The middle joint of a powered finger needs its axle. The inner half of the joint is a glass-filled nylon knuckle with a 4.0 mm bore. Outside it are the two cheeks of an aluminium link, 13.6 mm across overall, with 4.03 mm bores. The link swings about 100° on the axle. An M2 screw with a 5.6 mm head, and 4 mm long under it, closes each end and keeps the link from sliding off.

At worst the joint carries about 220 N, a quarter of a load hung on the whole hand. Sweat reaches it. The joint must come apart for repair, and must not bind when both screws are tight. Four fingers a hand makes 1,200 a year.

The two screws must be tight while the link stays free. So the axle is a sleeve 13.7 mm long, 0.1 mm more than the link's width: the heads close on the sleeve, and the link keeps that 0.1 mm as float.

It is ground to 3.98 mm, which leaves 0.02 mm in the knuckle and 0.05 mm in the link. Both ends have 5 mm of M2 thread for the 4 mm screws, joined by a 1.6 mm hole right through. Small chamfers help it into the bores.

Strength is no concern. Around the thread 9.3 mm² of steel remains, and 110 N at each side gives 12 MPa in shear. Bending gives more. A slot for a spring parts the knuckle into two halves, and each cheek pulls 2.7 mm outside the middle of its half: 297 N mm on a section modulus of 5.8 mm³, or 51 MPa. 303 stainless yields at about 240 MPa. That allows 303 stainless, which resists sweat fairly well and cuts clean small threads. It is turned from bar, drilled and tapped from both ends, then ground.

CAD program (CadQuery, mm):

```python
"""Pivot sleeve."""

import cadquery as cq

PIVOT_D = 4
PIVOT_L = 13.7
PIVOT_TAPPED = 5

result = (
    cq.Workplane("XY")
    .circle((PIVOT_D - 0.02) / 2)
    .extrude(PIVOT_L)
    .faces("<Z or >Z")
    .edges()
    .chamfer(0.1)
    .faces(">Z")
    .workplane()
    .hole(1.6)
)
for end in ("<Z", ">Z"):
    result = result.faces(end).workplane().hole(2, PIVOT_TAPPED)  # M2
```
